A movable robot station stands on a steel skid, and this member closes the skid at the cabinet end. Measure from the skid's mid-line and the member's outer face. It lies on the floor under a deck plate whose underside is 100 mm up. At each end it meets a side rail, 50 wide and 100 high, whose outer face is 440 mm from the mid-line; the corners must be closed. Two inner rails of the same section butt against its inner face, 160 mm each side of the mid-line. Two anchor lugs sit on its outer face at 295 mm each side, and an anchor can pull each down with 1.4 kN, 44 mm out from that face. Indoor use; 150 a year.

The member has to match rails 100 high and 50 wide, so I saw it from the same box tube, 100 x 50 x 3 in S235, and weld it in. Both ends are cut at 45 degrees: 880 mm along the outer face and 780 along the inner. The mitres close the corners without caps.

A lug's pull acts 44 + 25 = 69 mm from the tube's middle and twists it with 97 N m. A closed section takes that easily: 97,000 / (2 x 47 x 97 x 3) = 3.5 MPa. An open channel would twist far more.

Welding seals the hollow, so a 6 mm vent in the middle of the inner wall lets hot air out. There it stays out of sight.

CAD program (CadQuery, mm):

```python
"""End rail."""

import math
import cadquery as cq

SKID_HALF = 440
TUBE_H = 100
RAIL = (50, 3)
VENT_D = 6
END_RAIL = (2 * SKID_HALF - RAIL[0], 45)  # along x about its middle; a mitre shortens the +y side


def box_section(wide, high, wall, length):
    outer = cq.Workplane("XY").box(length, wide, high).edges("|X").fillet(2 * wall)
    inner = cq.Workplane("XY").box(length, wide - 2 * wall, high - 2 * wall).edges("|X").fillet(wall)
    return outer.cut(inner)


wide, wall = RAIL
length, mitre = END_RAIL
half = length / 2
end = wide * math.tan(math.radians(mitre))

mitred = (
    cq.Workplane("XY")
    .polyline([(-half - end, -wide), (half + end, -wide), (half - end, wide), (end - half, wide)])
    .close()
    .extrude(TUBE_H, both=True)
)
vent = cq.Workplane("XZ", origin=(0, wide / 2, 0)).circle(VENT_D / 2).extrude(wall)

result = box_section(wide, TUBE_H, wall, length + 2 * wide).intersect(mitred).cut(vent)
```
